- Carries a small servo motor in a robot's forearm and lets its toothed belt be tensioned.
- Motor: 40 mm square, 30 mm spigot 3 mm high, two M4 screws on a 46 mm circle, at −45° and 135° from x as seen from the pulley's side. The motor hangs on the inner side.
- Datum: the motor's axis, x along the forearm and roughly along the belt.
- The plate lies on the forearm's 12 mm wall, over a window from x = −23 to 28 and y = ±21, through which the motor passes.
- The belt pulley begins 6 mm above the motor's flange.
- A cover leaves only 22 mm beside the axis on the −y side. One of its screw bosses, 9 mm across, stands there at y = −25, with x = −24 at one motor and −31 at the other.
- The belt needs ±2 mm of travel and pulls with about 80 N at peak.
- Two per robot, 800 a year.

The pulley allows less than 6 mm, and M4 threads want about their own diameter, so the plate is 5 mm thick. It is S235, laser cut, tapped and zinc plated. The motor's two screws thread straight into it, and a 30.5 mm hole takes the spigot.

On one side the cover leaves no room beside the window, so the plate is 42 mm wide and bears on the wall at the window's two ends. It is 83 mm long. The cover's boss comes to 25 − 4.5 = 20.5 mm from the x axis, so the plate narrows toward −x and clears it by at least 1 mm over the whole travel. Three M4 screws hold it, one at x = 35 and two at x = −31, y = ±11; each has at least 5 mm of wall between its thread and the window.

Their holes are slots, 4.5 mm wide and 4 mm between centres, which gives the ±2 mm along the belt. Clamped at some 4 kN each, the three screws hold 3 × 4,000 × 0.12 = 1.4 kN by friction, far more than the belt's pull.

CAD program (CadQuery, mm):

```python
"""Wrist motor plate."""

import math
import cadquery as cq

CLEARANCE = {3: 3.4, 4: 4.5, 5: 5.5, 6: 6.6, 8: 9, 10: 11, 12: 13.5}

SERVO_SPIGOT, SERVO_PCD, SERVO_SCREW = 30, 46, 4
MOTOR_PLATE_T = 5
WRIST_PLATE_SPOTS, PLATE_SLIDE = [(35, 0), (-31, 11), (-31, -11)], 2


def tangents(circles):
    """Round circles (x, y, r) anticlockwise: for each, its radius and the normals where the outline comes and leaves."""
    normals = []
    for (x0, y0, r0), (x1, y1, r1) in zip(circles, [*circles[1:], circles[0]]):
        normals.append(math.atan2(y1 - y0, x1 - x0) - math.acos((r0 - r1) / math.hypot(x1 - x0, y1 - y0)))
    return [(x, y, r, normals[k - 1], normals[k]) for k, (x, y, r) in enumerate(circles)]


def outline(circles):
    """The closed outline of arcs and their tangents."""
    arcs = []
    for x, y, r, a, b in tangents(circles):
        turn = (b - a) % math.tau
        arcs.append([(x + r * math.cos(t), y + r * math.sin(t)) for t in (a, a + turn / 2, b)])
    start, middle, end = arcs[0]
    wire = cq.Workplane("XY").moveTo(*start).threePointArc(middle, end)
    for start, middle, end in arcs[1:]:
        wire = wire.lineTo(*start).threePointArc(middle, end)
    return wire.close()


plate = (
    outline([(-33, -10.5, 7), (-8, -15, 6), (25, -16, 5), (37, 0, 6), (25, 16, 5), (-8, 15, 6), (-33, 10.5, 7)])
    .extrude(MOTOR_PLATE_T)
    .faces(">Z").workplane(origin=(0, 0, 0))
    .hole(SERVO_SPIGOT + 0.5)
    # Slots let the plate slide to tension the belt
    .faces(">Z").workplane(origin=(0, 0, 0))
    .pushPoints(WRIST_PLATE_SPOTS)
    .slot2D(2 * PLATE_SLIDE + CLEARANCE[4], CLEARANCE[4])
    .cutThruAll()
    # Tapped holes for the motor screws, at the thread's major diameter
    .faces(">Z").workplane(origin=(0, 0, 0))
    .polarArray(SERVO_PCD / 2, -45, 360, 2)
    .hole(SERVO_SCREW)
)

result = plate
```
